Background: an outdoor electrical box has a lid that is opened at service and hosed down in between. This part keeps the water out.
- It lies in a channel of the lid, 4.2 mm wide at its floor, with 1.1 mm radii where the floor meets the sides. The channel's outer edge follows two crossed rectangles about a common centre, 179 x 158 and 143 x 229 mm, with 7 mm radii at the outer corners.
- A tongue about 1.7 mm wide at its tip presses on it. When the lid meets its stops, 2.7 mm remain between tongue and floor.
- Only four M4 screws close the lid, so it must yield easily.
- It must stay in the lid while that is held upright or face up.
- -10 to +45 C outside, warmer within; 4,000 a year.

With 2.7 mm left and only four screws round a long seal, a solid rubber ring could bow the lid between them. Closed-cell foam yields easily and still blocks water. At 4 mm free thickness it is pressed by 1.3, or 32%: enough to take up unevenness without crushing the cells flat.

The ring is cut 4.4 wide for a 4.2 channel, but that alone doesn't hold it: die-cut foam can vary by more than this 0.2, and a narrow ring could drop out of a lid held face up. So the sheet is bought with a thin acrylic adhesive back, counted in the 4 mm, which holds the ring to the channel's floor even where it is cut narrow. The floor is wiped with isopropanol first, then the liner is peeled off and the ring pressed down all round. The price is that a worn ring must be peeled out and its adhesive cleaned off before a new one goes in. The radii leave 4.2 - 2 x 1.1 = 2.0 mm of that floor flat; the foam's square edges yield to them, and the 1.7 mm tongue presses over the flat.

It is cut from sheet with a steel-rule die as one unbroken ring. A strip laid into the channel would be less wasteful of foam, but it has a joint, and a joint is where a hosed box leaks. The section is a plain rectangle, which is all that a die can cut and all that the tongue needs.

CAD program (OpenSCAD, mm):

```openscad
// Gasket.

$fn = 96;

BOX_X = 96.5;
BOX_Y = 121.5;
RECESS = 7;
WALL = 3;
SIDE_X = BOX_X - RECESS;
SIDE_Y = BOX_Y - RECESS;
// the seal passes inside the lid, bracket and wall screws
NOTCH_X = 68.5;
NOTCH_Y = 76;
NOTCH_R = 5.5;
ROOM_R = 4;
TONGUE_W = 2;
GROOVE_PLAY = 1.2;
GASKET_H = 4;  // with the adhesive back, which faces the channel's floor
eps = 0.01;

// The sealed room's outline at the rim, or so much outside it.
module room(grow = 0) {
    outer_r = max(ROOM_R + grow, WALL / 2);
    inner_r = max(NOTCH_R - grow, WALL / 2);

    offset(r = -inner_r) offset(delta = inner_r)
        offset(r = outer_r) offset(delta = -outer_r)
            for (p = [[SIDE_X - WALL, NOTCH_Y], [NOTCH_X, SIDE_Y - WALL]])
                square([2 * (p.x + grow), 2 * (p.y + grow)], center = true);
}

module gasket() {
    difference() {
        linear_extrude(GASKET_H)
            room(TONGUE_W + GROOVE_PLAY);
        translate([0, 0, -eps])
            linear_extrude(GASKET_H + 2 * eps)
                room(-GROOVE_PLAY);
    }
}

gasket();
```
